- Job: the walking surface on one slat of a treadmill belt for patients.
- Seat: the slat's flat outer face, 54 mm wide and 644 mm long. Slats follow each other at 56 mm pitch.
- Screw heads lie flush in the slat; the nearest begin 276.5 mm from its middle.
- A fixed side strip begins 280 mm from the middle. Its top is 10 mm above the slat's face, and the walking surface must be level with it. A fixed cover, 3 mm thick, lies on the strip and begins 277 mm from the middle.
- Walkable width: at least 480 mm.
- Loads: a 160 kg person on one foot, in shoes or barefoot. Two driven wheels, 24 mm wide, also roll on the surface 48 to 72 mm either side of the middle, pressed on with about 900 N together; they must not slip at 400 N.
- Wiped with disinfectant; runs round end wheels.
- 2,400 a year.

Shoes and drive wheels both need grip: 400 N from 900 N of pressing asks for a friction of at least 0.45. Dry rubber gives that with margin. Wet with disinfectant it can fall below 0.45, so the treads must be wiped dry before anyone walks or the wheels run on them. It is pressed and vulcanised directly on the slat, so no glue line or screw head lies in the walking surface, and 2,400 a year justify the mould.

The tread is 10 mm thick, which brings it level with the side strips; the covers on these stand 3 mm higher. It is 550 mm long, so each end stops 1.5 mm short of the slat's screw heads and 5 mm short of the fixed strip, but only 2 mm short of the cover's edge. The screws stay free for changing a slat.

Across the slat it covers the full 54 mm, leaving a 2 mm gap to the next tread on the straight run. The two long upper edges have a 1.5 mm chamfer, so that soles and drive wheels cross the gap without meeting a sharp rubber corner.

The part in build123d (millimetres):

```python
"""Slat tread. X runs along the slat and Z outward; Z = 0 is the slat's inner face, 4 mm below the outer face that the tread lies on."""

from build123d import *

SLAT_W = 54
SLAT_T = 4
WALK_W, RUBBER_T = 550, 10


def block(x0, x1, y0, y1, z0, z1, mode=Mode.ADD):
    with Locations(((x0 + x1) / 2, (y0 + y1) / 2, (z0 + z1) / 2)):
        Box(abs(x1 - x0), abs(y1 - y0), abs(z1 - z0), mode=mode)


with BuildPart() as tread:
    block(-WALK_W / 2, WALK_W / 2, -SLAT_W / 2, SLAT_W / 2, SLAT_T, SLAT_T + RUBBER_T)
    chamfer(tread.edges().group_by(Axis.Z)[-1].filter_by(Axis.X), 1.5)

result = tread.part
```
